Design the upper half of a split clamp that holds a drone's 40 mm carbon arm tube between two hub plates; with twelve per aircraft, 2,400 are needed a year. The upper plate's underside lies 22 mm above the tube's axis, and the lower half ends 0.5 mm below that axis. Two M4 bolts pass down 25 mm to each side of the tube into the lower half, two M3 screws from the plate hold this half up at (4, 18) and (-4, -18) mm from its centre (x along the arm), and at the inner of an arm's two clamps an M4 screw on the centre line enters the tube to fix its angle. At full thrust the tube pushes up with 1.9 kN, and a spare tube must slide in from the outer end with the bolts slack.

The tube must slide when the bolts are slack and be gripped when they are tight. The seat is therefore 40.1 mm, and this half stops 0.5 mm above the axis, which leaves a 1 mm gap to its partner. Each half is screwed to its own plate, so the bolts must spring the plates together by 0.1 mm before the seat grips; 0.9 mm of the gap then stays open. A 0.5 mm chamfer on the outer side leads a spare tube in.

I mill it from 6061-T6 and anodise it. The block is 60 mm wide, which leaves 2.75 mm outside the bolt holes, and 15 mm along the arm. That spreads the load to 1,900 / (40 × 15) = 3.2 MPa on the carbon. Only 1.95 mm of metal remains over the tube, but the plate lies directly on it and backs it up.

The M3 threads are 6.5 mm deep, and their drilled ends stop short of the seat. The centre hole is 4.1 mm, a close fit on its M4 screw, so the tube cannot turn. Every piece has this hole, so one part serves both places on an arm.

The model, in OpenSCAD:

```openscad
// Root clamp. The upper half, which hangs under the top plate; a cross screw through it clocks the tube and keeps it in.

$fn = 192;

CLEAR_M4 = 4.5;  // clearance hole for M4
CLOSE_M4 = 4.1;  // where an M4 screw locates a tube
PITCH_M3 = 0.5;
LEAD_IN = 0.5;
SOCKET_D = 40.1;  // seat for 40 mm carbon tube
PLATE_GAP = 44;
CLAMP_T = 15;
CLAMP_W = 60;
CLAMP_GAP = 1;
CLAMP_BOLT_Y = 25;
CLAMP_EDGE = 1;
// M3 screws that hold an upper half under the top plate
KEEPERS = [[4, 18], [-4, -18]];
KEEPER_THREAD = 6.5;

eps = 0.01;

// A bore along +z with a lead-in chamfer at its mouth.
module seat(d, length) {
    translate([0, 0, -eps])
        cylinder(d = d, h = length + 2 * eps);
    translate([0, 0, -eps])
        cylinder(r1 = d / 2 + LEAD_IN + eps, r2 = d / 2 - eps, h = LEAD_IN + 2 * eps);
}

// A blind tapped hole, down from the origin, drilled three pitches deeper than its thread.
module tapped(m, pitch, thread) {
    translate([0, 0, -thread])
        cylinder(d = m, h = thread + eps);
    translate([0, 0, -thread - 3 * pitch])
        cylinder(d = m - pitch, h = thread + 3 * pitch + eps);
}

module root_clamp_profile() {
    hull() {
        translate([-CLAMP_W / 2, CLAMP_GAP / 2])
            square([CLAMP_W, CLAMP_EDGE]);
        for (side = [-1, 1])
            translate([side * (CLAMP_W / 2 - CLAMP_EDGE), PLATE_GAP / 2 - CLAMP_EDGE])
                circle(r = CLAMP_EDGE);
    }
}

// The gap between two halves lets the bolts squeeze the tube. A spare arm slides in from +x, with the plates left on.
module clamp_half(bolt_hole) {
    difference() {
        rotate([90, 0, 90])
            linear_extrude(height = CLAMP_T, center = true)
                root_clamp_profile();
        translate([CLAMP_T / 2, 0, 0])
            rotate([0, -90, 0])
                seat(SOCKET_D, CLAMP_T);
        for (y = [-CLAMP_BOLT_Y, CLAMP_BOLT_Y])
            translate([0, y, 0])
                cylinder(d = bolt_hole, h = PLATE_GAP);
    }
}

difference() {
    clamp_half(CLEAR_M4);
    cylinder(d = CLOSE_M4, h = PLATE_GAP);
    for (p = KEEPERS)
        translate([p[0], p[1], PLATE_GAP / 2])
            tapped(3, PITCH_M3, KEEPER_THREAD);
}
```
